- The handle by which one person pushes and steers a 225 kg welding cart.
- It is welded to two upright steel foot plates, 8 mm thick and 36 mm wide, on the cart's rear wall. Their centre lines are 588 mm apart.
- The handle's axis is 1,070 mm above the floor; each plate reaches 22 mm above that.
- Behind the plates the cart's deck extends 178 mm, and the handle shouldn't stick out past it.
- A gas cylinder below ends 154 mm under the handle's axis.
- Load: 400 N at the middle in any direction.
- Gloved hands; indoor workshop.
- 300 a year.

Round tube is pleasant to hold, and a single length bent twice gives grip and both arms without joints. The bar is S235 tube, 25 mm across with a 2 mm wall, whose section modulus is 770 mm³.

With 400 N at the middle, the cross run sees at most 400 × 588 / 4 = 59 Nm, or 76 MPa. Pressed down, each arm carries 200 N × 160 mm = 32 Nm at its foot plate, or 42 MPa.

The axis lies 160 mm behind the plates. That leaves 147 mm for a gloved hand, and the tube's back at 172.5 mm stays within the deck. Both bends have a 50 mm radius, twice the tube's diameter, and lie in one plane, so the bender needs no rotation between them. The ends are square for welding.

CAD program (OpenSCAD, mm):

```openscad
// Push bar.

$fn = 96;

WALL_SCREW_X = 294;
PUSH_BAR_D = 25;
PUSH_BAR_WALL = 2;
PUSH_BAR_R = 50;
PUSH_BAR_REACH = 160;

eps = 0.01;

// One solid rod along the middle line; extra lengthens its two open ends.
module rod(d, extra = 0) {
    leg = PUSH_BAR_REACH - PUSH_BAR_R;
    span = 2 * (WALL_SCREW_X - PUSH_BAR_R);

    for (side = [0, 1])
        mirror([side, 0, 0]) {
            translate([WALL_SCREW_X, -extra, 0])
                rotate([-90, 0, 0])
                    cylinder(d = d, h = leg + extra + eps);

            translate([WALL_SCREW_X - PUSH_BAR_R, leg, 0])
                rotate_extrude(angle = 90)
                    translate([PUSH_BAR_R, 0])
                        circle(d = d);
        }

    translate([-span / 2 - eps, PUSH_BAR_REACH, 0])
        rotate([0, 90, 0])
            cylinder(d = d, h = span + 2 * eps);
}

difference() {
    rod(PUSH_BAR_D);
    rod(PUSH_BAR_D - 2 * PUSH_BAR_WALL, extra = 1);
}
```
